This band is the first half of the wrist closure on a right-hand rehabilitation glove. It starts on the outer palm flap, crosses the palm's opening, goes round the thumb's side and over the back of the wrist, and ends where the closing strap is sewn to it, 24 mm round the little finger's side. Pulling the strap must draw the flap across.

Distances run round the hand from the edge of its flat back, and forward from the wrist line. The back is 58 mm wide there. On the palm there is room for a seam of 20 x 13 mm, centred 18 mm forward and 8 mm from the midline toward the little finger, with its long side turned 55° from forward toward the little finger. On the thumb's side a tube holder begins 3 mm forward, about 29 mm round. Over the back, hand valves leave 3.4 mm above the glove's cloth. The strap's root is 37 mm long and slants. We need 50,000 a year, for use next to skin.

The band has to slide everywhere but at its root, so it is sewn to the outer palm flap only. A pull on the strap then travels round the wrist and draws the flap over the opening. The band's palm end lies 13 mm past the centre of that seam, which reaches 10 mm, so 3 mm of cloth is left beyond the stitches. A band that stopped 4.5 mm past the centre would miss the last 5.5 mm of the stitching.

It is die-cut from 2 mm faced neoprene. That passes under the valves with 1.4 mm to spare and doesn't cut into the wrist.

On the thumb's side the band is 19 mm wide. Its front edge runs about 1 mm ahead of the wrist line at 30 mm round, so it clears the tube holder by about 2 mm. Over the back it widens, to 36 mm at its end, which gives most of the strap's slanting root cloth to be sewn on. The blank is curved, because the band comes up out of the palm at a slant before it turns round the wrist.

The model, in CadQuery:

```python
"""Right wrist band. The origin is on the wrist line, midway across the back and in the middle of the band's thickness; X runs to the fingers, Y to the thumb and Z out of the back."""

import math
import cadquery as cq

FAR = 400  # beyond any blank
CLOTH = 2
FINGER_W = 25
WRIST_HALF = 29
FLARE = 16
HAND_DEEP = 42  # from the back to the outer palm flap
LITTLE_SIDE = ((12, 65), 7, (17, 50), 2)  # (radius, angle) or a flat, on the way round to the palm
THUMB_SIDE = ((10, 75), FINGER_W)
LIFT = CLOTH  # the wrist band's layer, above the wrap


def along(profile, s=None):
    """The place s mm along a profile of (length, angle) steps, which starts along X and curls toward -Z."""
    s = sum(length for length, _ in profile) if s is None else s
    place = cq.Location((0, 0, 0))
    for length, angle in profile:
        part = min(s, length)
        if angle and part > 0:
            radius = length / math.radians(angle)
            turn = cq.Location((0, 0, -radius), (0, 1, 0), angle * part / length)
            place = place * turn * cq.Location((0, 0, radius))
        else:
            place = place * cq.Location((part, 0, 0))
        s -= part
    return place * cq.Location((s, 0, 0))


def strip(x0, x1):
    return cq.Solid.makeBox(x1 - x0, 2 * FAR, 2, cq.Vector(x0, -FAR, -1))


def draped(blank, thick, sides):
    """A cut blank laid into shape. Each side is (where its first bend starts, its profile); what lies before them all stays flat."""
    def slab(face):
        return cq.Solid.extrudeLinear(face.moved(cq.Location((0, 0, -thick / 2))), cq.Vector(0, 0, thick))

    def rib(face, x, place):
        ys = [v.Y for v in face.Vertices() if abs(v.X - x) < 1e-5]
        if not ys:
            line = cq.Edge.makeLine(cq.Vector(x, -FAR, 0), cq.Vector(x, FAR, 0))
            ys = [v.Y for v in face.intersect(line).Vertices()]
        low, high = min(ys), max(ys)
        points = [(0, low, -thick / 2), (0, high, -thick / 2), (0, high, thick / 2), (0, low, thick / 2)]
        return cq.Wire.makePolygon([cq.Vector(*p) for p in points], close=True).moved(place)

    solids, flat = [], blank
    for start, profile in sides:
        wing, s = blank.moved(start.inverse), 0
        flat = flat.cut(strip(0, FAR).moved(start))
        for length, angle in [*profile, (FAR, 0)]:
            for face in wing.intersect(strip(s, s + length)).Faces():
                if not angle:
                    solids.append(slab(face).moved(start * along(profile, s) * cq.Location((-s, 0, 0))))
                    continue
                corners = sorted({round(v.X, 6) for v in face.Vertices()})
                for a, b in zip(corners, corners[1:]):
                    if b - a < 1e-4:
                        continue
                    count = 6 + round(angle * (b - a) / length / 15)
                    xs = [a + (b - a) * k / count for k in range(count + 1)]
                    solids.append(cq.Solid.makeLoft([rib(face, x, start * along(profile, x)) for x in xs]))
            s += length
    solids += [slab(face) for face in flat.Faces()]
    return solids[0].fuse(*solids[1:], tol=1e-4).clean()


def round_hand(side, lift=0, over=False):
    """The profile from the back of the hand round one side (+1 the thumb's) to the palm, for cloth that lies lift above the wrap.
    The thumb's side ends inside the other flap, unless it goes over it."""
    steps = THUMB_SIDE if side > 0 else LITTLE_SIDE
    profile = [(step[0] * math.radians(step[1]), step[1]) if isinstance(step, tuple) else (step, 0) for step in steps]
    rest = 180 - sum(angle for _, angle in profile)
    depth = HAND_DEEP - 2 * CLOTH * (side > 0 and not over) + along(profile).toTuple()[0][2]
    radius = depth / (1 - math.cos(math.radians(rest)))
    return [(length + lift * math.radians(angle), angle) for length, angle in [*profile, (radius * math.radians(rest), rest)]]


def shoulder(side):
    """Where the back of the hand ends and that side begins."""
    return cq.Location((0, side * WRIST_HALF, 0), (0, 0, 1), side * (90 + FLARE))


def spot(side, s, t, lift=0):
    """The point of a blank that lies s round that side of the wrap and t along it."""
    grown, run = s, 0
    for length, angle in round_hand(side):
        grown += lift * math.radians(angle) * min(max((s - run) / length, 0), 1)
        run += length
    return (shoulder(side) * cq.Location((grown, -side * t, 0))).toTuple()[0][:2]


BAND_S = 24  # how far the wrist band reaches round the little finger's side


def band_blank():
    """The strap's first half. It is sewn to the outer palm flap only, crosses the palm's opening, and slides behind the thumb's collar and over the back of the wrist."""
    # the front edge, round the thumb's side to 3 mm past the seam on the palm, and the back edge from there
    ahead = [(1, 6, 3), (1, 30, 1), (1, 55, 2), (1, 78, 10), (1, 110, 23)]
    behind = [(1, 117, 4), (1, 84, -9), (1, 58, -17), (1, 30, -18), (1, 6, -16)]
    front = [spot(*point, LIFT) for point in ahead[::-1]]
    back = [spot(*point, LIFT) for point in behind[::-1]]
    outline = (
        cq.Workplane("XY")
        .spline(back)
        .lineTo(*front[0])
        .spline(front[1:], includeCurrent=True)
        .lineTo(*spot(-1, 0, 22, LIFT))
        .lineTo(*spot(-1, BAND_S, 32, LIFT))
        .lineTo(*spot(-1, BAND_S, -4, LIFT))
        .lineTo(*spot(-1, 0, -10, LIFT))
        .close()
    )
    return cq.Face.makeFromWires(outline.val())


def make_right_wrist_band():
    sides = [(shoulder(side), round_hand(side, LIFT, over=True)) for side in (-1, 1)]
    return cq.Workplane(obj=draped(band_blank(), CLOTH, sides))


result = make_right_wrist_band()
```
